Sixteen screws inside a robot arm's forearm are reached through a 60 mm round hole in a flat machined face, and this piece closes it against spray. From the hole's centre, two M3 threads lie 33.8 mm to either side, for self-sealing screws M3 x 8 with 5.7 mm heads. The hole runs 20 degrees off square to the face, so its mouth is 60 mm wide along that line and 63.9 mm across it. Square to that line, on one side, the casting steps up 41.5 mm away. An oval foam ring goes with it, 78 x 73 mm outside, 2.8 wide and 2 thick, which seals when squeezed to 1.4 mm. It carries no load, sits in view, and is opened only for repairs. 30 a year.

The foam must be squeezed to 1.4 mm whoever does up the screws. So I sink it in a rebate of that depth round the edge, and the cover seats hard on the land inside it. The outline is the ring's own oval, which keeps 5 mm from the step. The screws lie inside the seal.

A lip 58 mm across and 2.5 mm high enters the hole. It has about 1 mm of room or more all round, and stands in the way of any drop that passes the foam. The screws centre the cover, within the 0.2 mm that their 3.4 mm holes allow to each side. The cover is 5 mm thick. The screw heads sink 2 mm into 6.2 mm pockets and leave 3 mm under them, and the upper edge is rounded by 1 mm.

I print it in PA12 powder. Rebate, lip and pockets then cost nothing extra, and 30 a year would never pay for a mould.

The model, in build123d:

```python
"""Hatch cover."""

from functools import cache
from build123d import *

CLEAR = {3: 3.4, 4: 4.5, 5: 5.5, 6: 6.6, 8: 9, 10: 11}
FOAM_W = 2.8
FOAM_GAP = 1.4
SPIGOT = 2.5
DISC_H = 5
HATCH_BORE = 60
HATCH_RIM = (39, 36.5)
DOWN = (Align.CENTER, Align.CENTER, Align.MAX)


def drill(places, d, depth):
    with Locations(*places):
        Cylinder(d / 2, depth, align=DOWN, mode=Mode.SUBTRACT)


def oval(a, b, mode=Mode.ADD):
    return Circle(a, mode=mode) if a == b else Ellipse(a, b, mode=mode)


def seal_cover(face, rim, mouth):
    """Rebates a cover's edge for its gasket, so that it seats on the land inside, and gives it a lip that reaches into the cast mouth. rim and mouth are half axes."""
    with BuildSketch(face, mode=Mode.PRIVATE) as rebate:
        oval(*(r + 5 for r in rim))
        oval(*(r - FOAM_W for r in rim), Mode.SUBTRACT)
    extrude(rebate.sketch, amount=FOAM_GAP, mode=Mode.SUBTRACT)
    with BuildSketch(face, mode=Mode.PRIVATE) as lip:
        oval(*(r - 1 for r in mouth))
        oval(*(r - SPIGOT for r in mouth), Mode.SUBTRACT)
    extrude(lip.sketch, amount=-SPIGOT)


def cover_screw_holes(offset):
    for way in (-1, 1):
        drill([(way * offset, 0, DISC_H)], 6.2, DISC_H - 3)
        drill([(way * offset, 0, 3)], CLEAR[3], 3)


@cache
def make_hatch_cover():
    with BuildPart() as part:
        with BuildSketch():
            Ellipse(*HATCH_RIM)
        extrude(amount=DISC_H)
        fillet(part.edges().sort_by(Axis.Z)[-1], 1)
        seal_cover(Pos(), HATCH_RIM, (HATCH_BORE / 2, HATCH_BORE / 2))
        cover_screw_holes(HATCH_BORE / 2 + 3.8)
    return part.part


result = make_hatch_cover()
```
